This is the top of a sliding guard over a 600 mm saw blade; the whole guard hangs from it. Datum: the middle of the edge that faces the wall, measured away from the wall.

- Rim below: 636 mm wide, 595 mm deep, rear corners cut off 160 x 160 mm.
- A 64 mm spindle boss enters from the wall side, up to 270 mm.
- Guide strip for the boss, on top: M4 at 14, 142 and 270 mm, ±47 mm across, and at 14 mm, ±263 mm.
- Two rails, ±115 mm across: eight M3 each, from 255 to 535 mm.
- M5 posts: springs at 575 mm, ±10 mm, 48 N each; stops at 361 and 518 mm on the centre line.
- A 16 mm plug at 155 mm, 85 mm to one side.
- The blade's flange turns 10 mm below the top surface; allow 2 mm of sag.

One a year.

Thickness is the main choice. Rails, strip and posts all screw into this sheet from above, and nuts below would stand close to the blade. At 4.76 mm an M5 post gets more than five turns of thread; 3 mm sheet would give fewer than four. Below, 5.2 mm remain to the blade's flange, or about 3 mm after the sag.

In 5052-H32 the piece weighs about 4.2 kg. Steel would make it 12 kg, hung on miniature rails. The alloy also welds to the rim.

The outline follows the rim. The slot is 70 mm wide, open toward the wall and rounded at its end, so the 64 mm boss has 3 mm on each side and touches only the guide strip.

Laser cutting makes outline, slot and holes in one go. The threads are tapped, and the plug's hole stays plain. The sheet is anodised with the welded guard.

CAD program (CadQuery, mm):

```python
"""Frame guard top. X runs away from the wall, and the edge that faces the wall lies at x = 35; Z is up, from the middle of the sheet's thickness."""

from math import cos, radians
import cadquery as cq

SIDES = (-1, 1)
STRIP = 4.76
SHEET = 3.04
SHEET_BEND = 4
MODULE = 2
PLUNGE_X = 160
FRAME_ARM = -25
DRIVE_TEETH = 22
FRAME_TRAIN = dict(idlers=1, idler=46, spindle=46)


def idler_places(train):
    return [MODULE * (DRIVE_TEETH + (2 * k + 1) * train["idler"]) / 2 for k in range(train["idlers"])]


def arm_length(train):
    return idler_places(train)[-1] + MODULE * (train["idler"] + train["spindle"]) / 2


GUARD_SLOT = 70
FRAME_GUARD = dict(mouth=35, back=630, half=318, corner=(160, 160), slot=PLUNGE_X + arm_length(FRAME_TRAIN) * cos(radians(FRAME_ARM)),
                   runners=[(430, -115), (430, 115)], travel=(-16, 125), springs=[((295, side * 95), (610, side * 10)) for side in SIDES], stop=(420, 0),
                   bar_screws=47, flanges=278)
SIGHT_AT, SIGHT_PLUG = (190, -85), (16, 24, 2.5)  # hole, head, its height
MINI_PITCH = 40
RUNNER_L = 300
SPRING_POST = (8, 14, 4.5)


def row(count, pitch, middle=0):
    return [middle + (k - (count - 1) / 2) * pitch for k in range(count)]


def guard_path(guard):
    back, half, (along, across) = guard["back"], guard["half"], guard["corner"]
    side = [(guard["mouth"], -half), (back - along, -half), (back, across - half)]
    return side + [(x, -y) for x, y in reversed(side)]


def bar_screws(guard):
    first = guard["mouth"] + 14
    half = [(x, guard["bar_screws"]) for x in (first, (first + guard["slot"]) / 2, guard["slot"])] + [(first, guard["flanges"] - 15)]
    return [(x, side * y) for side in SIDES for x, y in half]


def mini_screws(length):
    return row(round(length / MINI_PITCH), MINI_PITCH)


def guard_posts(guard):
    """The springs' anchors, and the two stops that end the guard's slide."""
    x, y = guard["stop"]
    return [anchor for _, anchor in guard["springs"]] + [(x + end + side * SPRING_POST[0], y) for side, end in zip(SIDES, guard["travel"])]


def guard_top(guard):
    mouth = guard["mouth"]
    return (
        cq.Workplane("XY", origin=(0, 0, -STRIP / 2))
        .polyline(guard_path(guard)).close()
        .extrude(STRIP)
        .edges("|Z and (not <X)").fillet(SHEET_BEND + SHEET)
        .edges("|Z and <X").fillet(2)
        .faces(">Z").workplane(origin=(0, 0, 0))
        # the slot is centred on the mouth, so that it runs out through the edge
        .pushPoints([(mouth, 0)]).slot2D(2 * (guard["slot"] - mouth) + GUARD_SLOT, GUARD_SLOT).cutThruAll()
        .pushPoints(bar_screws(guard)).hole(4)
        .pushPoints([(x + along, y) for x, y in guard["runners"] for along in mini_screws(RUNNER_L)]).hole(3)
        .pushPoints(guard_posts(guard)).hole(5)
    )


result = (
    guard_top(FRAME_GUARD)
    .faces(">Z").workplane(origin=(0, 0, 0))
    .pushPoints([SIGHT_AT]).hole(SIGHT_PLUG[0])
)
```
